Three planet gears turn between a carrier and this part, which holds the free ends of their pins and runs in the rear output bearing. Heights z are from the output face.

- Carrier: face z 8.2, three M2.5 threads 5 mm deep, 10 mm out at 60°, 180° and 300°.
- Pins: 3 mm, pressed in the carrier 9 mm out at 0°, 120° and 240°, ending at z 19.2. Peak load 383 N each.
- Planets: 12.6 mm across; their 8 mm thrust washers end at z 16.
- Bearing: 30 mm bore, z 15.4-19.4, with a 0.2 mm shim behind it, 32 mm outside. It takes 560 N radially and a 200 N pull.
- Rotor: a 10 mm hub turns in the middle from z 16.4, and a disc overhead at z 20.8.

Anything below z 15.4 enters from the rear through a ring gear of 29 mm bore. Greased, 1,500 a year.

Torque makes the pins lean, so this part must be tied stiffly to the carrier. I make disc and posts in one piece of 7075-T6. Journal, collar and the posts' ends are turned in one chucking, which keeps the journal square to the face that meets the carrier.

The three posts stand between the planets, inside 24.4 mm, so they pass the ring gear. Each planet has a 13.6 mm pocket, 0.5 mm clear all round. Screws go down through the posts, with their heads sunk to z 16.3, under the rotor's disc.

The 29.99 mm journal slides into the bearing. The collar at z 19.6 presses on shim and inner ring, and so takes the pull. The top is at z 20.3, 0.5 mm below the disc.

The pin holes are 3.03 mm, because three pins already pressed into another part would not enter tight ones. The 11 mm bore clears the hub and leaves 2 mm of wall beside each pin.

The model, in build123d:

```python
"""Cage."""

import math
from build123d import *

LEAD_IN = 0.3
CLEARANCE_HOLE = {2: 2.2, 2.5: 2.7}
MODULE = 0.5
SUN_TEETH = 12
PLANET_TEETH = 24
PLANETS = 3
ORBIT_R = MODULE * (SUN_TEETH + PLANET_TEETH) / 2
MAIN_W = 7
Z_MAIN = 1.2
BACK_BORE, BACK_W, Z_BACK = 30, 4, 15.4  # rear output bearing, a 6706
Z_CARRIER, Z_TUBE = Z_MAIN + MAIN_W, Z_BACK + BACK_W
BACK_JOURNAL_D = BACK_BORE - 0.01
SHIM_D = 32
SHIM_T = 0.2
PIN_SLIP_D = 3.03
NEEDLE_W = 7
WASHER_T = 0.3
END_PLAY = 0.1
Z_PLANET = Z_CARRIER + WASHER_T + END_PLAY
Z_CAGE = Z_PLANET + NEEDLE_W + END_PLAY + WASHER_T
Z_CAGE_COLLAR, Z_CAGE_TOP = Z_TUBE + SHIM_T, 20.3
POST_D, CAGE_BORE, POST_ANGLE, PLANET_ROOM_D, POST_CORNER = 24.4, 11, 60, 13.6, 1
CAGE_SCREW_R = 10
CAGE_SEAT_D = 5
Z_CAGE_SCREW = 16.3


def polar(r, angle):
    return r * math.cos(math.radians(angle)), r * math.sin(math.radians(angle))


def bolt_circle(d, count, start=0):
    return [polar(d / 2, start + k * 360 / count) for k in range(count)]


PIN_HOLES = bolt_circle(2 * ORBIT_R, PLANETS)
CAGE_HOLES = bolt_circle(2 * CAGE_SCREW_R, PLANETS, POST_ANGLE)


def half_section(*points):
    """A turned profile, from (radius, z) corners."""
    with BuildSketch(Plane.XZ) as section:
        Polygon(*points, align=None)
    return section.sketch


def at_height(z, sketch):
    return Pos(0, 0, z) * sketch


def corners_on(sketch, d):
    return [v for v in sketch.vertices() if abs(math.hypot(v.X, v.Y) - d / 2) < 1e-4 and abs(v.Y) > 1e-4]


def cage_posts():
    with BuildSketch() as posts:
        Circle(POST_D / 2)
        Circle(CAGE_BORE / 2, mode=Mode.SUBTRACT)
        with Locations(PIN_HOLES):
            Circle(PLANET_ROOM_D / 2, mode=Mode.SUBTRACT)
        fillet(corners_on(posts, POST_D) + corners_on(posts, CAGE_BORE), POST_CORNER)
    return posts.sketch


bore, journal, collar = CAGE_BORE / 2, BACK_JOURNAL_D / 2, SHIM_D / 2
with BuildPart() as cage:
    revolve(half_section(
        (bore, Z_CAGE), (journal - LEAD_IN, Z_CAGE), (journal, Z_CAGE + LEAD_IN), (journal, Z_CAGE_COLLAR), (collar, Z_CAGE_COLLAR),
        (collar, Z_CAGE_TOP), (bore + LEAD_IN, Z_CAGE_TOP), (bore, Z_CAGE_TOP - LEAD_IN)), Axis.Z)
    extrude(at_height(Z_CARRIER, cage_posts()), Z_CAGE - Z_CARRIER)
    with Locations([Plane((x, y, Z_CAGE), z_dir=(0, 0, -1)) for x, y in PIN_HOLES]):
        CounterSinkHole(PIN_SLIP_D / 2, PIN_SLIP_D / 2 + LEAD_IN, counter_sink_angle=90)
    with Locations([(x, y, Z_CAGE_TOP) for x, y in CAGE_HOLES]):
        CounterBoreHole(CLEARANCE_HOLE[2.5] / 2, CAGE_SEAT_D / 2, Z_CAGE_TOP - Z_CAGE_SCREW)

result = cage.part
```
